- Job: in each of a picking robot's two welded bodies, bridges the axle and closes the body's underside from there to its outer end.
- Datum: x across and y outward from the axle's middle; z above ground.
- Side walls: inner faces at x = ±158. Body's underside: z = 242. A floor plate meets the part on the pivot side, at y = -99. The end panel's lower edge is at y = 186.
- Below: an axle carrier 170 mm long in y and 6 mm thick, its top at z = 303, with motors up to z = 289.
- Above: two nut bars, 190 mm long in y, at x = ±110. M8 bolts at y = ±70 join them to the carrier.
- Two 9 mm motor cables pass toward the pivot at x = ±70, z = 276, in grommets for 14 mm holes in 2 mm sheet.
- Load: 466 N on one wheel; two motors of 50 N m at peak, on wheels of 185 mm radius.
- Mud and spray below, electronics above. 60 a year.

One folded sheet can be roof, both walls and outer floor, so there is no seam between them. I cut it by laser from 2 mm 5052 aluminium, which folds and welds well, and give it three bends of 2 mm inside radius.

The inner faces of the walls stand 194 mm apart, so the 170 mm carrier goes in with 12 mm at each end. The bends start at y = ±95, exactly where the 190 mm bars end. That matters: with two motors at peak the tyres push with 100 / 0.185 = 541 N at the ground, 303 mm below the roof. This twists the carrier against the roof with 541 x 0.303 = 164 N m, or 164 / (2 x 0.14) = 586 N per bolt. The bars pass this to the walls, and the thin roof doesn't have to bend for it.

The roof has four 9 mm holes for the M8 bolts. The wall toward the pivot has two 14 mm holes for the grommets. At 316 mm wide, the sheet fits between the side walls for welding.

CAD program (CadQuery, mm):

```python
"""Tunnel. Roof and walls of the axle tunnel, with the floor beyond it. Here z = 0 is the roof's underside, 303 above the ground."""

import math
import cadquery as cq

SHEET, BEND_R = 2, 2
END_Y = 524
TUB_X = 160
TUB_Z = 242
CHIN_Z = 309
TAPER = 20  # degrees: the end panel leans in by this below CHIN_Z
AXLE_Y = 312
TUNNEL_HALF, TUNNEL_Z = 97, 303
NUT_BAR_X = 110
CARRIER_BOLT_Y = 70
MOTOR_HOLE_X = 70
MOTOR_HOLE_Z = 276
CLEAR = {2: 2.4, 2.5: 2.9, 3: 3.4, 4: 4.5, 5: 5.5, 6: 6.6, 8: 9}


def sin(a):
    return math.sin(math.radians(a))


def cos(a):
    return math.cos(math.radians(a))


def tan(a):
    return math.tan(math.radians(a))


CHIN_Y = END_Y - (CHIN_Z - TUB_Z) * tan(TAPER) - SHEET / cos(TAPER)

depth, half = TUNNEL_Z - TUB_Z, TUB_X - SHEET
outside = TUNNEL_HALF + SHEET
roof = TUNNEL_HALF - BEND_R  # where the roof's bends start
floor = outside + BEND_R  # where the floor's bend ends
floor_end = CHIN_Y + SHEET * sin(TAPER) * tan(TAPER) - AXLE_Y
foot = -depth + SHEET + BEND_R  # where the wall meets the floor's bend

# The folded section, extruded across the tub
body = (
    cq.Workplane("YZ")
    .moveTo(-outside, -depth)
    .lineTo(-outside, -BEND_R)
    .tangentArcPoint((-roof, SHEET), relative=False)
    .lineTo(roof, SHEET)
    .tangentArcPoint((outside, -BEND_R), relative=False)
    .lineTo(outside, foot)
    .tangentArcPoint((floor, -depth + SHEET), relative=False)
    .lineTo(floor_end, -depth + SHEET)
    .lineTo(floor_end, -depth)
    .lineTo(floor, -depth)
    .tangentArcPoint((TUNNEL_HALF, foot), relative=False)
    .lineTo(TUNNEL_HALF, -BEND_R)
    .tangentArcPoint((roof, 0), relative=False)
    .lineTo(-roof, 0)
    .tangentArcPoint((-TUNNEL_HALF, -BEND_R), relative=False)
    .lineTo(-TUNNEL_HALF, -depth)
    .close()
    .extrude(half, both=True)
)

# Carrier bolts, through the roof
carrier_holes = (
    cq.Workplane("XY")
    .rarray(2 * NUT_BAR_X, 2 * CARRIER_BOLT_Y, 2, 2)
    .circle(CLEAR[8] / 2)
    .extrude(SHEET)
)

# Motor holes, through the wall at -y
motor_holes = (
    cq.Workplane("XZ", origin=(0, -TUNNEL_HALF, 0))
    .pushPoints([(side * MOTOR_HOLE_X, MOTOR_HOLE_Z - TUNNEL_Z) for side in (1, -1)])
    .circle(14 / 2)
    .extrude(SHEET)
)

result = body.cut(carrier_holes).cut(motor_holes)
```
